A fingertip latch holds the drawer of a floor robot, which pulls on it with 6 N when the robot is carried on end, and it must catch by itself when the drawer is pushed forwards. From the robot's centre and the floor, it slides 3.5 mm down on two posts at x ±17, 149.5 behind, 7.4 in diameter at height 35 with 0.55° of taper a side, between screw heads at height 66 and a notch floor at 45.5, 27.6 wide; a spring 155 behind, 7.4 inside, stands on height 35, is 14 long when latched and pushes with 3 to 4 N. The fixed catch has its front face at 151 and its underside at 70, two ribs 1.4 wide at x ±4.5 lead to it from the rear, a dust bin ends at 143.3, the robot's skin is at 167, and 60,000 are built a year.

The finger presses well behind the posts, so the danger is tilting and jamming. The hubs are 24 mm long, against an offset of about 8. Their bores taper like the posts, which keeps about 0.3 mm of play from end to end. Acetal slides on them without grease.

The hook overlaps the catch by 2.6 mm. A travel of 3.5 frees it with 0.9 to spare. At 6 N the hook, 16 wide and about 2 thick, sees less than 4 MPa.

Two ramps of 30° run under the leading ribs and push the latch down as the drawer goes in. They start 0.8 below the ribs, and lie close to the line of the posts, so this force hardly tilts the latch.

The rear is a scoop 27 wide. The finger presses its floor and pulls on a 3 mm lip, so one movement opens the drawer. A ring below centres the spring. All of it is one injection moulding.

CAD program (CadQuery, mm):

```python
"""Latch. A scoop for a fingertip, which presses its floor and pulls on its lip. It slides on two long posts, and its ramps lie over their line."""

from math import radians, tan
import cadquery as cq

SIDES = (1, -1)  # left, right
WALL = 2
DRAFT = 1
DEEP_DRAFT = 0.6
COVE = WALL / 2  # the radius of inside corners
BODY_R = 167
SEAM_Z = 70
LATCH_Y = 149.5
LATCH_Z = 49
LATCH_W = 27
LATCH_HUB_Z = (42, 66)
LATCH_POST_X, LATCH_POST_D, CATCH_Y, CATCH_DEPTH, RAMP_X, RAMP_ANGLE = 17, 7.4, 151, 2.6, 4.5, 30
LATCH_SPRING = (0.6, 8.6)
LATCH_SPRING_Y = 155


def block(x, y, z, draft=DRAFT):
    """A drafted block between two x and two y."""
    return (
        cq.Workplane("XY", origin=((x[0] + x[1]) / 2, (y[0] + y[1]) / 2, z[0]))
        .rect(x[1] - x[0], y[1] - y[0])
        .extrude(z[1] - z[0], taper=draft)
    )


def turned(profile, x, y):
    """A profile (r, z) revolved about the upright axis through (x, y)."""
    return cq.Workplane("XZ", origin=(x, y, 0)).polyline(profile).close().revolve(360, (0, 0), (0, 1))


def both(size):
    return -size, size


LATCH_POSTS = [(s * LATCH_POST_X, LATCH_Y) for s in SIDES]


def spring_spigot(z):
    """A ring inside the end of the latch spring."""
    outer, inner = (LATCH_SPRING[1] - 2 * LATCH_SPRING[0] - 0.3) / 2, 4.6 / 2
    lean = abs(z[1] - z[0]) * tan(radians(DRAFT))
    return turned([(inner, z[0]), (outer, z[0]), (outer - lean, z[1]), (inner + lean, z[1])], 0, LATCH_SPRING_Y)


floor, rear, catch, tip = LATCH_Z + WALL, BODY_R - 1.3, CATCH_Y - 0.3, SEAM_Z + CATCH_DEPTH
toe = catch - 0.6 - (CATCH_DEPTH + 0.9) / tan(radians(RAMP_ANGLE))

latch = block(both(LATCH_W / 2), (toe, rear), (LATCH_Z, floor), draft=0).edges("|Z").fillet(1.5)
latch = latch.union(block(both(LATCH_W / 2 - 1), (rear - 1.6, rear), (floor, floor + 3), draft=0))
for s in SIDES:
    x = s * (LATCH_W / 2 - 1)
    latch = latch.union(block((x - 1, x + 1), (LATCH_Y, rear - 0.5), (floor, LATCH_HUB_Z[1] - 1), DEEP_DRAFT))
latch = latch.union(
    block(both(LATCH_POST_X), (catch - 2.2, catch + 0.2), (LATCH_Z, LATCH_HUB_Z[1] - 1), DEEP_DRAFT)
)

# The hook and its ramps, cut off along the slope
hook = block(both(8), (catch - 2.2, catch + 0.2), (LATCH_Z, tip), DEEP_DRAFT)
for s in SIDES:
    x = s * RAMP_X
    hook = hook.union(block((x - 1, x + 1), (toe, catch - 1), (LATCH_Z, tip), DEEP_DRAFT))
slope = tan(radians(RAMP_ANGLE))
above_ramps = (
    cq.Workplane("YZ", origin=(0, catch - 0.6, tip))
    .polyline([(-10, -10 * slope), (2, 2 * slope), (-10, 2 * slope)])
    .close()
    .extrude(10, both=True)
)
latch = latch.union(hook.cut(above_ramps))


def in_scoop(edge):
    center = edge.Center()
    return catch < center.y < rear - 1 and abs(center.x) < LATCH_W / 2 - 1.5


def beside_ramp(edge):
    center = edge.Center()
    return abs(center.y - (catch - 2.2)) < 0.4 and abs(center.x) < RAMP_X + 2


def upright(edge):
    return abs(edge.tangentAt(0.5).z) > 0.99 and edge.Center().z < LATCH_HUB_Z[1] - 3


latch = latch.edges().filter(lambda e: upright(e) and (in_scoop(e) or beside_ramp(e))).fillet(1.2)
latch = latch.edges().filter(lambda e: abs(e.Center().z - floor) < 0.01 and in_scoop(e)).fillet(COVE)

latch = latch.union(spring_spigot((LATCH_Z, LATCH_Z - 3)))

low, high = LATCH_HUB_Z
hub_r, bore_r = (LATCH_POST_D + 3.2) / 2, (LATCH_POST_D + 0.2) / 2
lean = tan(radians(0.55))
hub = [
    (0, low),
    (hub_r - (LATCH_Z - low) * lean, low),
    (hub_r, LATCH_Z),
    (hub_r - (high - LATCH_Z) * lean, high),
    (0, high),
]
# A cored pin hole with a lead-in chamfer
bore = [(0, low), (bore_r + 0.4, low), (bore_r, low + 0.4), (bore_r - (high - low) * lean, high), (0, high)]
for x, y in LATCH_POSTS:
    latch = latch.union(turned(hub, x, y)).cut(turned(bore, x, y))

result = latch
```
